The left calf of an exoskeleton needs a cover over its ankle motors, screws and controller. Datum: the frame's top ledge, midway between the two ankle screws. M4 threads in the ledge lie 43 mm ahead and 70 mm inboard, and on the centreline 31 mm ahead and 32 mm behind. The frame reaches 55 mm ahead, 80 mm to each side and 181 mm down; a board 47 mm behind needs 12 mm for its plugs. On the ledge a sensor board reaches 22 mm ahead and behind, 50 mm to each side and, with its screws, 10 mm up. A flat strut closes the outer side at 80 mm, but only as far as 39 mm behind; a 2.2 mm sensor cable comes in round its rear edge, 126 mm below the ledge. Push rods leave below. A cable under 10 mm thick drops in 44 mm ahead and 14 mm inboard, then runs outboard. The patient's calf begins 90 mm ahead, and the machine's middle is 92 mm inboard. In a deep knee bend a cuff comes down behind: its underside is 25 mm above the ledge at the datum and falls 22° rearward. Only knocks load it. Thirty a year.

At 30 a year a deep, hollow shape with sunk screw posts suits powder printing, which needs no tool and no draft. PA12 with 2.5 mm walls stands up to knocks, and is painted.

The cover drops on from above and stays open below, for the rods, and on the outer side along the strut, where it ends 0.3 mm short of it. It follows the frame closely: 0.5 mm free in front and 1.5 mm inboard. Its inner side is 84 mm from the datum, which leaves 8 mm to the machine's middle.

Behind the strut a 2.5 mm wall shuts the outer side, from the cover's rear to 45 mm behind the datum. Without it a gap 20 mm wide would run from the roof to the lower end, and a finger could reach the outer screw's moving nut and the controller through it. The 6 mm left beside the strut is too narrow for a finger but lets the 2.2 mm sensor cable in. The wiring's designer is asked to keep that cable within 5 mm of the strut's rear edge until it is past the wall. The wall doesn't guard the lower end: as the machine stands, both nuts end 12 mm above the cover's lower edge, so a finger still reaches them from below. The rods need that opening, so a label on the painted rear, just above the lower edge, warns not to reach in while the machine is on.

The roof lies 23 mm above the ledge and falls 22° behind, parallel to the cuff in the deepest bend. Three Ø12 posts reach down to the ledge, so that the screws clamp 3 mm of solid nylon and their heads lie sunk.

A 12 mm slot in the roof runs out to the open side. The cover can therefore go on over a cable that is already laid. Four rounded ribs stiffen the flat front.

The model, in build123d:

```python
"""Left calf cover. The origin lies 214 mm above the brief's datum; x points ahead, y outboard and z up."""

import functools
import math
from typing import NamedTuple
from build123d import *

SHANK = 395
ANKLE_Z = 165
FOOT_Y = 92
SHANK_LEAN = 20
WALL = 2.5  # printed covers
KNEE_STOPS = (3, 112)
SCREW_X = -107
FRAME_HALF = 80
FRAME_LEDGE = -214
FRAME_REAR = -39
FRAME_WALL = (38, 52)
FRAME_RIB = 55
CALF_TOP, CALF_SLOPE = -191, KNEE_STOPS[1] - 90  # the cover's top falls away behind, so that the thigh's cuff clears it at every length
CLEARANCE = {2.9: 3.4, 3: 3.4, 4: 4.5, 4.8: 5.3, 5: 5.5, 5.5: 6.2, 6: 6.6, 8: 9, 10: 11}
Z = Vector(0, 0, 1)


def place(frame, at, z=Z, x=None):
    return frame * Plane(at, x_dir=x, z_dir=z).location


def across(v):
    return Vector(v.X, -v.Y, v.Z)


def opposite(where):
    """The same place on the right side."""
    plane = Plane(where)
    return Plane(across(plane.origin), x_dir=across(plane.x_dir), z_dir=across(plane.z_dir)).location


SHIN = Pos(0, 0, ANKLE_Z) * Rot(0, SHANK_LEAN, 0) * Pos(0, 0, SHANK)
CALF = SHIN * Pos(SCREW_X, FOOT_Y, 0)


class Screws(NamedTuple):
    """Like screws: each place is the face under the head, and grip is what lies between it and the thread."""

    spec: str
    grip: float
    places: list

    @property
    def d(self):
        return float(self.spec.split()[1].lstrip("M").split("x")[0])

    @property
    def length(self):
        return float(self.spec.split("x")[1])

    @property
    def both(self):
        return self._replace(places=self.places + [opposite(p) for p in self.places])


def screws(spec, grip, frame, head, points):
    return Screws(spec, grip, [place(frame, p, head) for p in points])


CALF_COVER_SCREWS = screws("ISO4762 M4x10", 3, CALF, Z, [(x, y, FRAME_LEDGE + 3) for x, y in ((43, -70), (31, 0), (-32, 0))])


def outline(*corners):
    """A face through corners (u, v) or (u, v, radius)."""
    spots, stops = [Vector(c[0], c[1]) for c in corners], []
    for k, corner in enumerate(corners):
        here, r = spots[k], corner[2] if len(corner) > 2 else 0
        back, on = (spots[k - 1] - here).normalized(), (spots[(k + 1) % len(spots)] - here).normalized()
        half = math.acos(max(-1, back.dot(on))) / 2
        stops.append((here + back * (r / math.tan(half)), here + (back + on).normalized() * (r / math.sin(half) - r), here + on * (r / math.tan(half))) if r else (here,))
    edges = []
    for this, following in zip(stops, stops[1:] + stops[:1]):
        if len(this) == 3:
            edges.append(Edge.make_three_point_arc(*this))
        if (this[-1] - following[0]).length > 1e-6:
            edges.append(Edge.make_line(this[-1], following[0]))
    face = Face(Wire(edges))
    return face if face.normal_at().Z > 0 else -face


def rect(u0, u1, v0, v1, r=0):
    return outline((u0, v0, r), (u1, v0, r), (u1, v1, r), (u0, v1, r))


def centred(w, h, r=0):
    return rect(-w / 2, w / 2, -h / 2, h / 2, r)


def disc(d, u=0, v=0):
    return Face(Wire.make_circle(d / 2, Plane((u, v, 0))))


def slot(a, b, w):
    run = Vector(b) - Vector(a)
    return Pos(*a) * Rot(0, 0, math.degrees(math.atan2(run.Y, run.X))) * rect(-w / 2, run.length + w / 2, -w / 2, w / 2, w / 2)


def prism(axis, start, end, *faces, at=Location()):
    """Faces extruded from start to end; they are drawn in (y, z) for "x", (x, z) for "y" and (x, y) for "z"."""
    plane = {"x": Plane.YZ.offset(start), "y": Plane.XZ.offset(-end), "z": Plane.XY.offset(start)}[axis]
    with BuildPart(mode=Mode.PRIVATE) as part:
        with BuildSketch(Plane(at * plane.location)):
            add(faces)
        extrude(amount=end - start)
    return part.part


def pad(*sizes, **where):
    add(prism(*sizes, **where))


def pocket(*sizes, **where):
    add(prism(*sizes, **where), mode=Mode.SUBTRACT)


@functools.cache
def revolved(*corners):
    """Corners (r, z) turned about z."""
    with BuildPart(mode=Mode.PRIVATE) as part:
        with BuildSketch(Plane.XZ):
            add(outline(*corners))
        revolve(axis=Axis.Z)
    return part.part


def rounded(solid, axis, low=0, high=0):
    """The solid with the rims of its end faces rounded."""
    with BuildPart(mode=Mode.PRIVATE) as part:
        add(solid)
        for r, k in ((low, 0), (high, -1)):
            if r:
                fillet(part.faces().filter_by(GeomType.PLANE).filter_by(axis).sort_by(axis)[k].outer_wire().edges(), r)
    return part.part


def bore(frame, places, *corners, mode=Mode.SUBTRACT):
    """A turned feature at each place; corners (r, z) run from one end to the other."""
    tool = revolved(*dict.fromkeys([(0, corners[0][1]), *corners, (0, corners[-1][1])]))
    add([frame.inverse() * p * tool for p in places], mode=mode)


def clear(frame, s, sunk=0, depth=None):
    """Clearance holes, countersunk for flat heads, and counterbored so deep."""
    r, end = CLEARANCE[s.d] / 2, -(depth or s.grip + 0.5)
    if s.spec.startswith("ISO10642"):
        head = 1.12 * s.d
        bore(frame, s.places, (head, sunk or 0.5), (head, 0), (r, r - head), (r, end))
    elif sunk:
        head = (max(6.2, 1.5 * s.d + 1.5) if s.spec.startswith("ISO4762") else 2 * s.d + 0.5) / 2
        bore(frame, s.places, (head, sunk), (head, 0), (r, 0), (r, end))
    else:
        bore(frame, s.places, (r, 0), (r, end))


def calf_body(less=0):
    rear, front, top = FRAME_REAR - 23 + less, FRAME_RIB + 3 - less, CALF_TOP - less
    with BuildPart(mode=Mode.PRIVATE) as part:
        pad("y", -FRAME_HALF - 4 + less, FRAME_HALF + 30, outline((rear, -SHANK - less), (front, -SHANK - less), (front, top, 7 - less), (0, top, 30 - less), (rear, top + rear * math.tan(math.radians(CALF_SLOPE)), 7 - less)))
        fillet(part.faces().sort_by(Axis.Y)[0].edges().sort_by(Axis.Z)[1:], 5 - less)
        for y in (-56, -19, 19, 56):  # ribs toward the calf
            add(rounded(prism("z", 6 - SHANK + less, -200 - less, disc(30 - 2 * less, FRAME_WALL[1] - 2, y)), Axis.Z, 12 - less, 12 - less))
    return part.part


@functools.cache
def make_calf_cover():
    """The warning label on its rear is left out"""
    with BuildPart() as part:
        add(calf_body())
        with BuildPart(mode=Mode.SUBTRACT):
            add(calf_body(WALL))
            bore(CALF, CALF_COVER_SCREWS.places, (6, 25), (6, -CALF_COVER_SCREWS.grip))
            pocket("y", FRAME_HALF - 0.3 - WALL, 200, rect(FRAME_REAR - 23, FRAME_REAR - 6, -SHANK - 5, CALF_TOP))  # leaves a wall behind the strut, and 6 beside it for the sensor cable
        pocket("y", FRAME_HALF - 0.3, 200, centred(400, 900))
        pocket("z", CALF_TOP - 5, CALF_TOP, slot((44, -20), (44, 100), 12))  # the leg's cable
        clear(CALF, CALF_COVER_SCREWS, sunk=25)
    return part.part


result = make_calf_cover()
```
